The live metal of a 4 mm safety socket, for 300 V and 0.5 A. Each supply has eight; that makes 32,000 a year.

Measure from the inside floor of the panel's socket well, forwards positive. A lead's sprung 4 mm pin enters 19 mm deep, and the contact's mouth is to lie at 23. An insulating nylon sleeve will be moulded round the contact from 0 up to and past the mouth; it must neither slide nor turn on it. The well's floor is 2 mm thick with a 5 mm hole. Behind it lies a brass link 0.8 mm thick with a 3.2 mm hole, which has to be clamped to the contact without relying on plastic. There are 8 mm free behind the floor.

Plugging and unplugging load it with up to 20 N along its axis. Salt buffer may reach it on wet plugs.

A round part with a deep bore, wanted by the ten thousand, is bar work. It is turned from free-cutting C360 brass and nickel-plated against the buffer.

The outside is plain 4.8 mm bar, which passes the floor's hole with 0.1 mm all round. A 4 mm bore leaves a wall of only 0.4, which the moulded sleeve backs up. The bore is full size for 19 mm, with 0.5 of run-out, and its mouth opens to 4.4.

The 4.8 mm body runs 2 mm through the floor and ends flush with its back. The link is clamped on this brass shoulder by a nut on an M3 tail, so creep in the panel can't loosen it. A 2.3 mm relief, 1.3 long, lets the thread run out before the shoulder.

A groove 3.8 mm across and 1.3 wide locks the sleeve. Its flank offers 6.8 mm², so 20 N presses the nylon with 3 MPa. A knurl above it stops turning.

CAD program (FreeCAD, mm):

```python
"""Socket contact. Rigid 4 mm socket with a countersunk mouth."""

import math
import FreeCAD as App
import Part
from FreeCAD import Vector

BORE, BORE_MOUTH, BORE_DEPTH, BORE_RUN_OUT, TUBE_D = 4, 4.4, 19, 0.5, 4.8
HEX_H = 4
LOCK_D = 3.8
LOCK_Z = 2
TUBE_L, WELL_FLOOR = HEX_H + BORE_DEPTH, 2
NECK = WELL_FLOOR  # the nut clamps the link on the brass neck, so creep in the plastic can't loosen it
TAIL_D = 3
TAIL = 7
TAIL_CHAMFER = 0.4
RELIEF_D = 2.3
RELIEF = 1.3


def tan(degrees):
    return math.tan(math.radians(degrees))


def tube():
    """The contact's outside; its neck begins at z = 0 and the M3 tail points down."""
    # A knurl above the groove keeps it from turning in the sleeve; it is drawn plain
    pin = Part.makeCylinder(TAIL_D / 2, TAIL, Vector(0, 0, -TAIL))
    pin = pin.makeChamfer(TAIL_CHAMFER, [min(pin.Edges, key=lambda e: e.CenterOfMass.z)])
    pin = pin.fuse(Part.makeCylinder(TUBE_D / 2, NECK + TUBE_L, Vector(0, 0, -NECK))).removeSplitter()
    for d, z in ((RELIEF_D, -NECK), (LOCK_D, LOCK_Z)):
        base = Vector(0, 0, z - RELIEF)
        ring = Part.makeCylinder(TUBE_D, RELIEF, base).cut(Part.makeCylinder(d / 2, RELIEF, base))
        pin = pin.cut(ring)
    return pin


floor, lead_in = TUBE_L - BORE_DEPTH - BORE_RUN_OUT, (BORE_MOUTH - BORE) / 2
profile = Part.makePolygon([
    Vector(0, 0, floor - BORE / 2 / tan(70)),
    Vector(BORE / 2, 0, floor),
    Vector(BORE / 2, 0, TUBE_L - lead_in),
    Vector(BORE_MOUTH / 2, 0, TUBE_L),
    Vector(0, 0, TUBE_L),
    Vector(0, 0, floor - BORE / 2 / tan(70)),
])
bore = Part.Face(profile).revolve(Vector(0, 0, 0), Vector(0, 0, 1), 360)
contact = tube().cut(bore).removeSplitter()

result = contact
Part.show(result)
```
